We need the lowest plate of a self-driving robot base, 50 a year. Datum: base centre on the floor, y to the rear. Its top lies at z 26; keep 15 mm free below.

- Outline: inside the base's 774 x 563 mm curved plan.
- Battery, 13 kg, 190 x 305, standing at (0, 117.5).
- M6 feet: bumper posts near (±115, ±350), (±247, -273), (±242, 120); tie posts (±45, 290); wheel brackets (±182, -190 and -290). All but the posts at (±115, ±350) are also screwed to the bed plate above.
- M4: scanners (±20, ±340); front sensor brackets (±144 and ±172, -313); rear sensors, 16.5 to each side of (±158, 335), looking down through 14 mm.
- Drive wheels, 150 x 40, at (±212, -240).
- Castors sweep a 67 mm radius about (±160, 245).

The robot carries a long arm, so weight near the floor helps it stand. The plate must come off downward. Floors are mopped.

This plate may be heavy, since weight at 24 mm above the floor works against tipping. I take 4 mm S235 steel, about 11 kg, where aluminium would save weight in the wrong place. A flat laser-cut blank needs no bending or tool.

The outline runs 6 mm inside the base's plan. Each wheel gets a 46 x 128 mm window: at the plate's top the tyre is 114 mm long, so 7 mm stays free at each end and 3 mm at each side. The castors get 146 mm circles, 6 mm clear of their sweep.

Posts, brackets and scanners are screwed from below through plain holes. To take the plate off, leave the screws of the scanners and of the posts at (±115, ±350) in, since only this plate holds those. The battery rests on it too: 11 kg and 13 kg make over 24 kg that comes down together. So switch the robot off, unplug the battery, the scanners, the floor sensors and the bumper switches on those posts, and hang the robot by its frame from a hoist, since on its wheels it leaves only 22 mm under the plate. Plate and battery are 164 mm high together, and must roll out below the wheels on a lifting table. Set the table under the plate's middle, clear of the other ten M6 screws, before these come out. The sensors' small screws go into M4 threads cut in the plate, over five pitches deep. Powder coat keeps mop water off the steel.

The part in build123d (millimetres):

```python
"""Floor plate."""

import math
from collections import namedtuple
from functools import cache
from build123d import *

PITCH = {3: 0.5, 4: 0.7, 5: 0.8, 6: 1, 8: 1.25}
CLEAR = {3: 3.4, 4: 4.5, 5: 5.5, 6: 6.6, 8: 9}
SUNK_HEAD = {8: 17.9}  # ISO 10642
PLAN = ((0, -1), (0.42, -0.98), (0.72, -0.93), (0.92, -0.82), (1, -0.64), (1, -0.33), (1, 0), (1, 0.33), (1, 0.64), (0.92, 0.82), (0.72, 0.93), (0.42, 0.98), (0, 1))  # half a ring, from front to rear
NOSE = ((0, -1), (0.45, -0.995), (0.8, -0.975), (0.97, -0.88), (1, -0.66))  # the squarer front of the hull's middle rings
HULL = (  # front y, rear y; half width at front, middle and rear; height at front, middle and rear; share of the squarer front
    (-387, 387, 299, 269, 299, 120, 120, 120, 0),
    (-384, 386, 289, 263, 295, 178, 178, 182, 0),
    (-379, 380, 256, 244, 285, 232, 232, 244, 0.35),
    (-365, 362, 198, 212, 250, 288, 292, 312, 0.9),
    (-318, 342, 165, 186, 212, 345, 358, 392, 0.7),
    (-268, 362, 152, 170, 188, 392, 412, 462, 0.3),
    (-240, 368, 132, 146, 170, 408, 446, 510, 0),
    (-215, 342, 94, 108, 130, 415, 469, 531, 0),
    (-170, 285, 50, 58, 64, 426, 474, 522, 0))
SHOULDERS = {  # how far the hull swells toward its rear corners: by ring, from the middle back
    9: (0, 0, 1, 1, 0), 10: (0, 1, 4, 4, 0), 11: (0, 2, 8, 8, 1), 12: (0, 2, 10, 10, 1), 13: (0, 2, 8, 9, 1), 14: (0, 1, 5, 6, 1), 15: (0, 0, 3, 5, 1), 16: (0, 0, 3, 6, 2), 17: (0, 1, 4, 9, 3),
    18: (0, 2, 8, 13, 4), 19: (1, 6, 15, 17, 4), 20: (2, 10, 19, 18, 4), 21: (2, 9, 16, 14, 3), 22: (1, 4, 7, 6, 1)}
DECK_Z, DECK_RISE = 462, 0.21  # the flat of the deck at y = 0, and its slope
PANEL_T = 2.5
CAMERA_SLOTS = (167.5, 185.5)
CAMERA_BACK, CAMERA_TILT, CAMERA_SPREAD = -347, 15, 20  # the crease of their bracket; the lower one looks up and the upper one down
STAYS = {"front": ((172, -500, 222), (0, 1, 0)), "side front": ((500, -112, 222), (-1, 0, 0)), "side rear": ((500, 160, 208), (-1, 0, 0)), "rear": ((156, 500, 266), (0, -1, 0))}  # where their screws are
SHEET_T = 2
PAD_DEPTH = 4.3
SKIRT = ((34, 3), (56, -6), (74, -8), (100, -6), (122, -3))
FLOOR_Z = 22
FLOOR_T = 4
FLOOR_INSET = 6
BED_Z = 108
BED_T = 8
FLOOR_TOP, BED_TOP = FLOOR_Z + FLOOR_T, BED_Z + BED_T
POST = 20
BUFFER = (20, 25)
BUFFER_Z = 84
END_POST_X = 120
SIDE_POST_Y = (-280, 118)
TIE_POST_AT = (45, 290)
WHEEL_W = 40
WHEEL_Y = -240
WHEEL_X = 192
ARCH_HALF = 23
BRACKET = (116, 12)
BRACKET_X = 176
BRACKET_SCREWS = 50
CASTOR_AT, CASTOR_ROOM = (160, 245), 146
COLUMN, COLUMN_X, COLUMN_Y = 30, 72, (-200, -60, 295)
BATTERY = (190, 305, 160)
STRAP_Y = 110
STRAP_SCREW = 116
LIDAR_Y = 340
LIDAR_SCREWS = 40
SPACER = (5.3, 10, 8)
FRONT_SENSOR_AT, FRONT_SENSOR_DIP, REAR_SENSOR_AT, SENSOR_HOLE = (158, -353, 77), 27, (158, 335), 14  # the front ones see the floor through the bumper's slit, 265 ahead of the axle
SWITCH_PANEL = (52, 48, 50)
SWITCH_PANEL_Z = 237
HATS = {"strap": (BATTERY[0] / 2 + 1, FLOOR_TOP + BATTERY[2] - BED_TOP, STRAP_SCREW), "switch": (*SWITCH_PANEL[:2], COLUMN_X)}  # half length, height, and where their screws are
EAR = 12
FLOOR_SENSOR = (20, 20, 16)
Bore = namedtuple("Bore", "at d deep kind through")  # at: on the face, with z out of it; kind: drill, flat, sink, ream, bore or tap


def outline(*runs):
    """A face in XY through corners (u, v) or (u, v, radius); a list among them is a smooth run."""
    edges, ends = [], []
    for run in runs:
        if isinstance(run, list):
            edges.append(Edge.make_spline([Vector(p) for p in run]))
        ends.append((run[0], run[-1]) if isinstance(run, list) else (run[:2], run[:2]))
    edges += [Edge.make_line(a[1], b[0]) for a, b in zip(ends, ends[1:] + ends[:1]) if a[1] != b[0]]
    face = Face(Wire(edges))
    for u, v, radius in (run for run in runs if isinstance(run, tuple) and len(run) == 3):
        face = face.fillet_2d(radius, [face.vertices().sort_by_distance((u, v, 0))[0]])
    return face if face.normal_at().Z > 0 else -face


def rod(place, d, start, end):
    """A cylinder along the z of a place."""
    return Solid.make_cylinder(d / 2, abs(end - start), Plane(place * Pos(0, 0, min(start, end))))


def holes(places, d, deep, kind="drill", through=True):
    return [Bore(place, d, deep, kind, through) for place in places]


def tapped(places, size, deep, through=False):
    return holes(places, size, deep, "tap", through)


def drilled(bores):
    """What a list of holes takes away. Under a blind thread the core hole goes two pitches deeper."""
    cuts = [rod(b.at, b.d, -b.deep - 0.5 * b.through, 0.5) for b in bores]
    cuts += [Solid.make_cone(b.d / 2, SUNK_HEAD[b.d - 1] / 2 + 0.5, rise := (SUNK_HEAD[b.d - 1] - b.d) / 2 + 0.5, Plane(b.at * Pos(0, 0, 0.5 - rise))) for b in bores if b.kind == "sink"]
    return cuts + [rod(b.at, round(b.d - PITCH[b.d], 1), -b.deep - 2 * PITCH[b.d], -b.deep) for b in bores if b.kind == "tap" and not b.through]


def through(rows, count):
    """Rows at even steps on a smooth curve through the given ones."""
    rates = [[v - u for u, v in zip(a, b)] for a, b in zip(rows, rows[1:])]
    slopes = [rates[0], *([(p + q) / 2 for p, q in zip(a, b)] for a, b in zip(rates, rates[1:])), rates[-1]]
    steps = [(k := min(int(s), len(rates) - 1), s - k) for s in (i * len(rates) / (count - 1) for i in range(count))]
    return [blend(rows[k], rows[k + 1], slopes[k], slopes[k + 1], t, 1) for k, t in steps]


def blend(first, second, rate_a, rate_b, t, step):
    return [(1 + 2 * t) * (1 - t) ** 2 * a + t * (1 - t) ** 2 * step * p + t * t * (3 - 2 * t) * b + t * t * (t - 1) * step * q for a, b, p, q in zip(first, second, rate_a, rate_b)]


def spot(solid, start, way):
    """Where a ray meets a solid: a place with z along the normal and x level."""
    point, normal = min(solid.find_intersection_points(Axis(start, way)), key=lambda hit: (hit[0] - Vector(start)).dot(Vector(way)))
    normal = normal if normal.dot(Vector(way)) < 0 else -normal
    return Plane(point, x_dir=Vector(0, 0, 1).cross(normal), z_dir=normal).location


@cache
def hull_points():
    """Rings of points on the plain hull, each with its normal."""
    bow = lambda v, b: v[1] + (v[2] - v[0]) * b / 2 + ((v[0] + v[2]) / 2 - v[1]) * b * b
    half = lambda share: [(a + share * (c - a), b + share * (d - b)) for (a, b), (c, d) in zip(PLAN, NOSE + PLAN[len(NOSE):])]
    grid = [[Vector(a * bow(r[2:5], b), (r[0] + r[1] + (r[1] - r[0]) * b) / 2, bow(r[5:8], b)) for a, b in half(max(r[8], 0))] for r in through(HULL, 3 * len(HULL) - 2)]
    grid[-1] = [Vector(p.X, p.Y, DECK_Z + DECK_RISE * p.Y) for p in grid[-1]]
    swell = lambda i: (0,) * 7 + SHOULDERS.get(i, (0,) * 5) + (0,)
    grid = [[p + n * by for (p, n), by in zip(ring, swell(i))] for i, ring in enumerate(with_normals(grid))]
    return with_normals(grid)


def with_normals(grid):
    """Closes half rings by their mirror image, and gives each point its normal."""
    def normal(i, k):
        if i == len(grid) - 1:
            return Vector(0, -DECK_RISE, 1).normalized()
        ring = grid[i]
        along = (ring[(k + 1) % len(ring)] - ring[k]).normalized() + (ring[k] - ring[k - 1]).normalized()
        return along.cross(grid[i + 1][k] - grid[i - 1][k] if i else Vector(0, 0, 1)).normalized()

    grid = [ring + [Vector(-p.X, p.Y, p.Z) for p in ring[-2:0:-1]] for ring in grid]
    return [[(p, normal(i, k)) for k, p in enumerate(ring)] for i, ring in enumerate(grid)]


def loop(points):
    """A closed, symmetric curve that starts and ends at the front's middle."""
    pace = (1.12 * points[1].X, 0, 0)
    return Wire([Edge.make_spline([*points, points[0]], [pace, pace], parameters=list(range(len(points) + 1)), scale=False)])


@cache
def hull(sink):
    return Solid.make_loft([loop([p - n * sink for p, n in ring]) for ring in hull_points()])


def plan(inset, z=0):
    """The base's outline at a height."""
    return loop([Vector(p.X, p.Y, z) - n * inset for p, n in hull_points()[0]])


@cache
def skirt(sink):
    return Solid.make_loft([plan(inset + sink, z) for z, inset in SKIRT])


@cache
def on_hull(start, way):
    return spot(hull(0), start, way)


def on_stay(name, side):
    (x, y, z), (u, v, w) = STAYS[name]
    return on_hull((side * x, y, z), (side * u, v, w))


def level(place, z):
    """Under a place on the hull, upright, with x pointing outward."""
    out = Plane(place).z_dir
    return Pos(place.position.X, place.position.Y, z) * Rot(0, 0, math.degrees(math.atan2(out.Y, out.X)))


def window(u0, u1, v0, v1, *radius):
    return outline((u0, v0, *radius), (u1, v0, *radius), (u1, v1, *radius), (u0, v1, *radius))


def disc(u, v, d):
    return Face(Wire.make_circle(d / 2)).moved(Pos(u, v))


@cache
def post_places():
    """Upright, on the floor plate, with x toward the bumper."""
    spots = [spot(skirt(PANEL_T), (side * END_POST_X, end * 500, BUFFER_Z), (0, -end, 0)) for end in (-1, 1) for side in (1, -1)]
    spots += [spot(skirt(PANEL_T), (side * 500, y, BUFFER_Z), (-side, 0, 0)) for side in (1, -1) for y in SIDE_POST_Y]
    return [level(p, FLOOR_TOP) * Pos(0.4 - BUFFER[1] - POST / 2, 0, 0) for p in spots]


def tie_post_places():
    return [Pos(side * TIE_POST_AT[0], TIE_POST_AT[1], FLOOR_TOP) for side in (1, -1)]


def ear_places(size, z=0):
    return [Pos(side * (size[0] + EAR + 1) / 2, 0, z) for side in (1, -1)]


def front_sensor_places():
    x, y, z = FRONT_SENSOR_AT
    return [Pos(side * x, y, z) * Rot(FRONT_SENSOR_DIP - 90, 0, 0) for side in (1, -1)]


def rear_sensor_places():
    return [Pos(side * REAR_SENSOR_AT[0], REAR_SENSOR_AT[1], FLOOR_TOP) for side in (1, -1)]


def bracket_screws(z):
    return [Pos(side * (BRACKET_X + BRACKET[1] / 2), WHEEL_Y + end * BRACKET_SCREWS, z) for side in (1, -1) for end in (1, -1)]


def lidar_screws(end):
    return [Pos(side * LIDAR_SCREWS / 2, end * LIDAR_Y, FLOOR_TOP) for side in (1, -1)]


def arch_place(side):
    return Pos(side * (WHEEL_X + WHEEL_W / 2), WHEEL_Y, BED_TOP)


def wheel_window(side, long):
    middle = arch_place(side).position.X
    return window(middle - ARCH_HALF, middle + ARCH_HALF, WHEEL_Y - long / 2, WHEEL_Y + long / 2, 5)


def floor_outline():
    return Face(plan(FLOOR_INSET)).cut(*(wheel_window(side, 128) for side in (1, -1)), *(disc(side * CASTOR_AT[0], CASTOR_AT[1], CASTOR_ROOM) for side in (1, -1)))


def floor_holes():
    bores = holes(post_places() + tie_post_places() + bracket_screws(FLOOR_TOP), CLEAR[6], FLOOR_T) + holes(lidar_screws(1) + lidar_screws(-1), CLEAR[4], FLOOR_T)
    feet = [place * p * Pos(0, 0, -SHEET_T) for place in sheet_places("sensor") for p in sheet_screws("sensor")]
    return bores + holes(rear_sensor_places(), SENSOR_HOLE, FLOOR_T) + tapped(feet + [p * ear for p in rear_sensor_places() for ear in ear_places(FLOOR_SENSOR)], 4, FLOOR_T, True)


def sheet_screws(name):
    """Through the feet of a bent piece, in its own frame."""
    if name in HATS:
        return [Pos(side * HATS[name][2], 0, SHEET_T) for side in (1, -1)]
    heel = bent_line(name)[1][0]
    if name in STAYS:
        return [Pos(heel - x, 0, SHEET_T) for x in (16, 30)]
    back, half = (30, 36) if name == "camera" else (16, 14)
    return [Pos(heel - back, side * half, SHEET_T) for side in (-1, 1)]


def sheet_places(name):
    if name in STAYS:
        return [level(on_stay(name, side), BED_TOP) for side in (1, -1)]
    if name == "sensor":
        return [Pos(p.position.X, p.position.Y, FLOOR_TOP) * Rot(0, 0, -90) for p in front_sensor_places()]
    return [{"strap": Pos(0, STRAP_Y, BED_TOP), "camera": Pos(0, CAMERA_BACK, BED_TOP + SPACER[2]) * Rot(0, 0, -90),
             "switch": Pos(0, COLUMN_Y[-1] + COLUMN / 2, SWITCH_PANEL_Z) * Rot(-90, 0, 0)}[name]]


@cache
def bent_line(name):
    """The underside of a bent piece, x and z."""
    if name in HATS:
        half, high, screw = HATS[name]
        return [(-screw - 10, 0), (-half, 0), (-half, high), (half, high), (half, 0), (screw + 10, 0)]
    if name == "sensor":
        top = (sheet_places(name)[0].inverse() * front_sensor_places()[0] * Pos(0, -13, -SHEET_T)).position
        heel = top.X - top.Z * math.tan(math.radians(FRONT_SENSOR_DIP))
        return [(heel - 26, 0), (heel, 0), (top.X, top.Z)]
    if name == "camera":
        crease, ahead, up = sum(CAMERA_SLOTS) / 2 - BED_TOP - SPACER[2], math.sin(math.radians(CAMERA_TILT)), math.cos(math.radians(CAMERA_TILT))
        low, high = CAMERA_SPREAD + 18, CAMERA_SPREAD + 12
        return [(low * ahead - 42, 0), (low * ahead, 0), (low * ahead, crease - low * up), (0, crease), (high * ahead, crease + high * up)]
    screw = on_stay(name, 1)
    frame = level(screw, BED_TOP)
    low, high = ((frame.inverse() * screw * Pos(0, along, -PAD_DEPTH)).position for along in (-16, 10))
    rim = (frame.inverse() * spot(hull(0), (frame * Pos(200, 0, 6)).position, -Plane(frame).x_dir)).position.X
    heel = round(min(rim - 34, low.X - 8))
    return [(heel - 38, 0), (heel, 0), (low.X, low.Z), (high.X, high.Z)]


with BuildPart() as plate:
    extrude(Plane.XY.offset(FLOOR_Z) * floor_outline(), FLOOR_T, dir=(0, 0, 1))
    add(drilled(floor_holes()), mode=Mode.SUBTRACT)

result = plate.part
```
